The upper shell of a delivery robot's canopy, wiped daily with disinfectant. Datum: the centreline, the drive axle (y to the rear) and the rim (z up).

- Rim: x ±222, y from −246 to 230, meeting a lower shell.
- The lower shell's front recess is 158 mm wide at the rim and 104 mm at z = 17. A lip of the lower shell, 5.5 mm wide, rises around it. Leave room for that lip.
- Forward cameras lie close behind the front, between z = 40 and 65 and x = −45 and 70, and need a flush window 1.5 mm thick.
- A tilted screen housing sinks through the roof from y = 57 to 203.5, up to 270 mm wide. A sponge bead seals it.
- Stop button, 22 mm, at (164, 152); reset button, 16 mm, at (164, 70). Both need a level seat, 44 mm above the rim.
- 300 a year, with little money for tools.

Three hundred large shells a year don't pay for an injection mould, so this one is formed from 4 mm ABS sheet into a single hollow tool, then routed and painted. About 3 mm of wall remains.

Forming wants slopes and soft edges. The rim wall has 1.2° of draft, then leans in as a 42° chamfer, with the crease between them rounded to 6 mm.

The cameras reach z = 65, so the middle of the roof rises to 79. The sides stay level at 44 and seat the two buttons in holes of 22.3 and 16.3 mm. Over the window the crease lifts in two waves, which gives the front enough height and flattens the chamfer there to about 11°.

The window lies in a pocket 1.5 mm deep with a 4 mm land for adhesive. The screen's opening stays about 3 mm off its housing, measured square to the housing's faces, for the bead. The front cut-out follows the lower shell's recess 6 mm off, which leaves a seam of 0.5 mm around its lip.

The model, in CadQuery:

```python
"""Canopy top. Here z counts from the floor, and the rim lies at z = 828."""

import math
import cadquery as cq

WALL = 3  # what remains after forming
BASE_HALF = 241
BASE_FRONT = -270
BARREL_PLAY = 0.3
SIDE_X = 222
UPRIGHT_REAR_Y = 177
BOX_TOP_Z = 812
CANOPY_Z, CREASE_Z, WING_Z, HUMP_Z = 828, 841, 872, 907
CROSS_Z = 823  # underside of the tubes that carry the lower shell
CANOPY_FRONT_Y, CANOPY_R, CANOPY_CHAMFER, CANOPY_DRAFT, CREASE_R = -246, 70, 42, 1.2, 6
CANOPY_REAR_Y, CANOPY_REAR_HALF, CANOPY_REAR_R = 230, 170, 30
CANOPY_PLAN = [(SIDE_X, CANOPY_FRONT_Y, CANOPY_R), (SIDE_X, UPRIGHT_REAR_Y, CANOPY_REAR_R), (CANOPY_REAR_HALF, CANOPY_REAR_Y, CANOPY_REAR_R)]
BROW = [(SIDE_X, 60, 23), (126, 72, 37)]  # the crease rises over the camera window in two waves: from x, to x, by
HUMP_FOOT_X, HUMP_TOP_X = 150, 52
WINDOW_Z, WINDOW_TOP_Z, WINDOW_HALF, WINDOW_TOP_HALF, WINDOW_T, WINDOW_LAND = 864, 896, 107, 77, 1.5, 4
RECESS_HALF = 92
RECESS_TOP_HALF = 52
RECESS_Z = 845
RECESS_LIP = 6
UNDERSIDE_Z = CROSS_Z - WALL - 0.1
UNDERSIDE_NOTCH_YS = (-115, 212)
WELL = [(60, 51, 20), (82, 62, 30), (116, 101, 30), (132.5, 114, 12), (137.5, 150, 30), (137.5, 205.5, 13)]  # the screen's opening in the canopy, 3 mm off its housing
STOP_AT, STOP_D, RESET_AT, RESET_D = (164, 152), 22, (164, 70), 16


def tan(degrees):
    return math.tan(math.radians(degrees))


def sin(degrees):
    return math.sin(math.radians(degrees))


def cos(degrees):
    return math.cos(math.radians(degrees))


def ease(x, start, end):
    """0 at start, 1 at end, level at both."""
    k = min(max((x - start) / (end - start), 0), 1)
    return k * k * (3 - 2 * k)


def level(z):
    return cq.Workplane("XY", origin=(0, 0, z))


def rounded_outline(workplane, corners):
    """A closed wire on a workplane through corners (x, y, radius)."""
    points = [cq.Vector(x, y) for x, y, r in corners]
    ends = []
    for i, point in enumerate(points):
        a = (point - points[i - 1]).normalized()
        b = (points[(i + 1) % len(points)] - point).normalized()
        reach = corners[i][2] * math.tan(a.getAngle(b) / 2)
        ends.append((point - a * reach, point + b * reach))
    outline = workplane.moveTo(ends[-1][1].x, ends[-1][1].y)
    for (x, y, r), (start, end) in zip(corners, ends):
        outline = outline.lineTo(start.x, start.y)
        if r:
            outline = outline.tangentArcPoint((end.x, end.y), relative=False)
    return outline.close()


def mirrored(half):
    """Corners of one half (x >= 0), and the same on the other side."""
    return [*half, *[(-x, *rest) for x, *rest in reversed(half) if x]]


def inset(corners, by):
    """The same corners with every side moved inward; by is one distance, or one for each side."""
    count = len(corners)
    by = by if isinstance(by, list) else [by] * count
    points = [cq.Vector(x, y) for x, y, r in corners]
    way = math.copysign(1, sum(points[i - 1].cross(points[i]).z for i in range(count)))
    out = []
    for i, point in enumerate(points):
        a, b = (point - points[i - 1]).normalized(), (points[(i + 1) % count] - point).normalized()
        turn = way * a.cross(b).z
        point = point + (b * by[i - 1] - a * by[i]) * (1 / turn)
        out.append((point.x, point.y, corners[i][2] and max(corners[i][2] - math.copysign(1, turn) * by[i], 0.5)))
    return out


CANOPY_FACE = cq.Plane((0, CANOPY_FRONT_Y - CANOPY_Z * tan(CANOPY_DRAFT), 0), (1, 0, 0), (0, -cos(CANOPY_DRAFT), sin(CANOPY_DRAFT)))  # as (x, z)


def canopy_corners(by):
    return inset(mirrored(CANOPY_PLAN), by)


def canopy_rings(t, past):
    """Rim, crease and the chamfer's far end, each as a wire with one spline for every side and corner; t moves the chamfer inward, square to itself."""
    top = HUMP_Z + 10
    run = (top - CREASE_Z) / tan(CANOPY_CHAMFER)
    peak = [(x, y, 14) for x, y, r in canopy_corners([run, run + 15, run, run + 15, run, run])]
    sides = [
        sorted(rounded_outline(level(0), c).edges().vals(), key=lambda e: math.atan2(e.Center().y, e.Center().x))
        for c in (canopy_corners(0), peak)
    ]
    up = cq.Vector(0, 0, 1)

    def rise(p):
        return sum(by * ease(abs(p.x), start, end) for start, end, by in BROW) * (p.y < UNDERSIDE_NOTCH_YS[0])

    def on_crease(low, k):
        p = low.positionAt(k)
        z = CREASE_Z + rise(p)
        return p + up * z + up.cross(low.tangentAt(k)) * ((z - CANOPY_Z) * tan(CANOPY_DRAFT))

    rim, crease, far = [], [], []
    for low, high in zip(*sides):
        steps, rows = 48 if low.Center().y < CANOPY_FRONT_Y + 1 else 6, []
        for k in (i / steps for i in range(steps + 1)):
            a, b = on_crease(low, k), high.positionAt(k) + up * top
            along = on_crease(low, min(k + 0.001, 1)) - on_crease(low, max(k - 0.001, 0))
            inward = up.cross(low.tangentAt(k))
            a2 = a - along.cross(b - a).normalized() * t
            b2 = b - high.tangentAt(k).cross(b - a).normalized() * t
            way = b2 - a2
            knee = a2 + way * ((t - (a2 - a).dot(inward)) / way.dot(inward))
            rows.append((
                knee - (inward * tan(CANOPY_DRAFT) + up) * (knee.z - CANOPY_Z + past),
                knee,
                a2 + way * ((top - a2.z) / way.z),
            ))
        for ring, row in zip((rim, crease, far), zip(*rows)):
            ring.append(list(row))
    for ring in (rim, crease, far):
        for before, row in zip(ring[-1:] + ring, ring):
            row[0] = before[-1]
    return [
        cq.Wire.assembleEdges([cq.Edge.makeSpline(row, parameters=list(range(len(row)))) for row in ring])
        for ring in (rim, crease, far)
    ]


def canopy_body(t=0, past=0):
    """The canopy's outside (t = 0) or the room inside a wall t."""
    rim, crease, far = canopy_rings(t, past)
    foot_x, wing_z, hump_z = HUMP_FOOT_X - t / 2, WING_Z - t, HUMP_Z - t
    profile = (
        cq.Workplane("XZ")
        .moveTo(-BASE_HALF, BOX_TOP_Z - 50)
        .lineTo(-BASE_HALF, wing_z)
        .lineTo(-foot_x, wing_z)
        .spline([(-HUMP_TOP_X, hump_z)], tangents=[(1, 0), (1, 0)], includeCurrent=True)
        .lineTo(HUMP_TOP_X, hump_z)
        .spline([(foot_x, wing_z)], tangents=[(1, 0), (1, 0)], includeCurrent=True)
        .lineTo(BASE_HALF, wing_z)
        .lineTo(BASE_HALF, BOX_TOP_Z - 50)
        .close()
        .extrude(-BASE_FRONT, both=True)
    )
    return (
        cq.Workplane(obj=cq.Solid.makeLoft([rim, crease, far], True))
        .intersect(profile)
        .edges()
        .filter(lambda e: crease.distance(cq.Vertex.makeVertex(*e.positionAt(0.5).toTuple())) < 0.02)
        .fillet(CREASE_R - t)
    )


def recess_corners(by):
    """The recess in the canopy's front as (x, z), grown by a distance."""
    low = UNDERSIDE_Z - 10
    half = RECESS_HALF + (RECESS_HALF - RECESS_TOP_HALF) * (UNDERSIDE_Z - low) / (RECESS_Z - UNDERSIDE_Z)
    return inset(mirrored([(half, low, 0), (RECESS_TOP_HALF, RECESS_Z, 12)]), [-by, -by, -by, 0])


def window_corners(by):
    return inset(mirrored([(WINDOW_HALF, WINDOW_Z, 6.5), (WINDOW_TOP_HALF, WINDOW_TOP_Z, 24)]), by)


canopy = canopy_body().cut(canopy_body(WALL, 1))
for corners, depth in ((recess_corners(RECESS_LIP), 2 * WALL), (window_corners(0), WINDOW_T), (window_corners(WINDOW_LAND), WALL + 0.3)):
    canopy = canopy.cut(rounded_outline(cq.Workplane(CANOPY_FACE).workplane(offset=1), corners).extrude(-depth - 1))
canopy = canopy.cut(rounded_outline(level(CREASE_Z), mirrored(WELL)).extrude(HUMP_Z))
for at, d in ((STOP_AT, STOP_D), (RESET_AT, RESET_D)):
    canopy = canopy.cut(level(WING_Z + 1).moveTo(*at).circle((d + BARREL_PLAY) / 2).extrude(-2 * WALL))

result = canopy
```
